On the back of a wearable power arm, this upright carries the whole arm from a 6 mm back plate to a horizontal beam above the shoulder. Measured from its centre line at shoulder-joint height, the plate has countersunk 6.6 mm holes 16 mm to either side, at 16 and 60 mm down; the beam's underside lies 118 mm up, with two M8 screws 14 mm to either side, 10 mm behind the plate's rear face; and a small air block stands on the rear, 20 mm off the plate, on two M4 screws 8.5 mm to either side, 66.5 mm down. It must take 200 N m of pitch and 100 N m of roll, keep within 30 mm of the centre line, and be made twice a year.

Pitch bends the mast across its thickness, so that sets the size. I mill a plain bar of 6061-T6, 50 wide, 20 thick and 190 long. The 20 mm puts the M8 threads in the middle of the top face and brings the rear face to where the air block needs it.

Four 25 mm holes on the centre line take out weight where roll hardly stresses the metal. In pitch they count: 200,000 / (25 × 20² / 6) = 120 MPa. Roll adds about 14 MPa, and the alloy yields at 240.

The plate's screws go into M6 threads right through the bar, and one lightening hole sits between the two rows. The M8 threads are 18 mm deep, and their drillings end about 4 mm above the level of the top hole. The two M4 threads for the air block are blind, 9 mm deep. The mast stands within the wearer's reach, so it is tumbled before painting.

The model, in OpenSCAD:

```openscad
// Mast.

$fn = 96;
eps = 0.01;

PITCH = [[4, 0.7], [8, 1.25]];
BUSH_FLANGE_T = 3;

SWIVEL_AT = [-38, 32, 79];
MAST_X = 40;
MAST_W = 50;
MAST_T = 20;
MAST_LOW = -72;
MAST_BOLTS = [for (x = [-16, 16], y = [-16, -60]) [x, y]];
MAST_TOP_BOLTS = [-14, 14];
MAST_LIGHTENING_D = 25;
MAST_LIGHTENING = [-38, 10, 45, 80];
STATION_PITCH = 17;
STATIONS = [for (k = [0:6]) 57 - STATION_PITCH * k]; // places across the back plate, from its middle; the air block is centred on the third
FIST_BLOCK_AT = [STATIONS[2], -58];
FIST_BLOCK_FEET = [[8.5, -8.5], [25.5, -8.5]];
LINK_T = 34;
THRUST_T = 2;
BOOM_Z = LINK_T + BUSH_FLANGE_T + THRUST_T;
MAST_TOP = SWIVEL_AT[2] + BOOM_Z;

function core(d) = round(10 * (d - lookup(d, PITCH) + 0.001)) / 10;

module through_hole(d) {
    translate([0, 0, -eps])
        cylinder(d = d, h = MAST_T + 2 * eps);
}

// A blind tapped hole, down from its mouth; it is drilled on by three pitches.
module blind_tapped_hole(d, depth) {
    drilled = depth + 3 * lookup(d, PITCH);
    translate([0, 0, -depth])
        cylinder(d = d, h = depth + eps);
    translate([0, 0, -drilled])
        cylinder(d = core(d), h = drilled);
}

module mast_outline() {
    translate([-MAST_W / 2, MAST_LOW])
        square([MAST_W, MAST_TOP - MAST_LOW]);
}

module mast() {
    difference() {
        linear_extrude(MAST_T)
            mast_outline();

        for (y = MAST_LIGHTENING)
            translate([0, y, 0])
                through_hole(MAST_LIGHTENING_D);

        for (p = MAST_BOLTS)
            translate(p)
                through_hole(6);

        for (p = FIST_BLOCK_FEET)
            translate([FIST_BLOCK_AT[0] - MAST_X + p[0], FIST_BLOCK_AT[1] + p[1], MAST_T])
                blind_tapped_hole(4, 9);

        for (x = MAST_TOP_BOLTS)
            translate([x, MAST_TOP, MAST_T / 2])
                rotate([-90, 0, 0])
                    blind_tapped_hole(8, 18);
    }
}

mast();
```
